A rolling bridge is steered by rollers that press on the inner edge of a rail. Each roller needs a solid holder under the bridge's end deck.

Interfaces, measured down from the deck's underside:
- The holder is fixed to the deck and to an upright plate behind it, which also hangs 125 mm down.
- The roller's axis is upright, 25 mm in front of that plate. Its stud seats 125 mm down: 20 mm diameter, 41 mm long, the first 20 mm plain, the rest threaded M20 x 1.5.
- The roller's middle is 138 mm down.
- The rail's top is 128.5 mm down, and the holder must stay above it.
- Side load at the roller: 4.4 kN in hard braking, 25 kN in a rare buffer stop.

Dusty hall. Make 80 a year.

The rare 25 kN sizes this piece. At the deck it bends the holder with 25 kN x 138 mm = 3.45 kN m. A 60 x 50 mm section, with the 50 mm in the load's direction, sees 138 MPa, which S355 bears without any help from the plate behind. In daily braking it is 24 MPa.

Flat bar of that size needs only a saw cut to 125 mm, the distance from the deck to the stud's seat, and is welded on. Its end stays 3.5 mm above the rail.

The hole for the stud is in the middle of the lower end, 25 mm from the back face, with at least 15 mm of steel round it. Its full width goes 44 mm deep, 3 mm more than the stud, so the shoulder seats before the tip does. The mouth is reamed for the plain shank, which takes the side load in place of the thread.

The part in CadQuery (millimetres):

```python
"""Guide block. x runs down from the deck. A guide roller's stud sits in the reamed mouth of the thread."""

import cadquery as cq

PITCH = {4: 0.7, 6: 1, 8: 1.25, 10: 1.5, 12: 1.75, 16: 2, 20: 2.5, 24: 3}
GUIDE_STUD = (20, 41, 1.5, 20)  # cam follower NUKR 52: stud, its length, pitch, length of the plain shank
GUIDE_BLOCK = (125, 60, 50)


def blind_holes(body, d, depth, spots, plane, pitch=None):
    """Tapped holes under a face, each drilled three pitches deeper."""
    pitch = pitch or PITCH[d]
    body = pockets(body, d, depth, spots, plane)
    return pockets(body, d - pitch, depth + 3 * pitch, spots, plane)


def pockets(body, d, depth, spots, plane):
    return body.cut(cq.Workplane(plane).pushPoints(spots).circle(d / 2).extrude(-depth))


d, length, pitch, _ = GUIDE_STUD
block = cq.Workplane("XY").box(*GUIDE_BLOCK, centered=(False, True, False))
end = cq.Plane(origin=(GUIDE_BLOCK[0], 0, GUIDE_BLOCK[2] / 2), xDir=(0, 1, 0), normal=(1, 0, 0))
block = blind_holes(block, d, length + 2 * pitch, [(0, 0)], end, pitch)

result = block
```
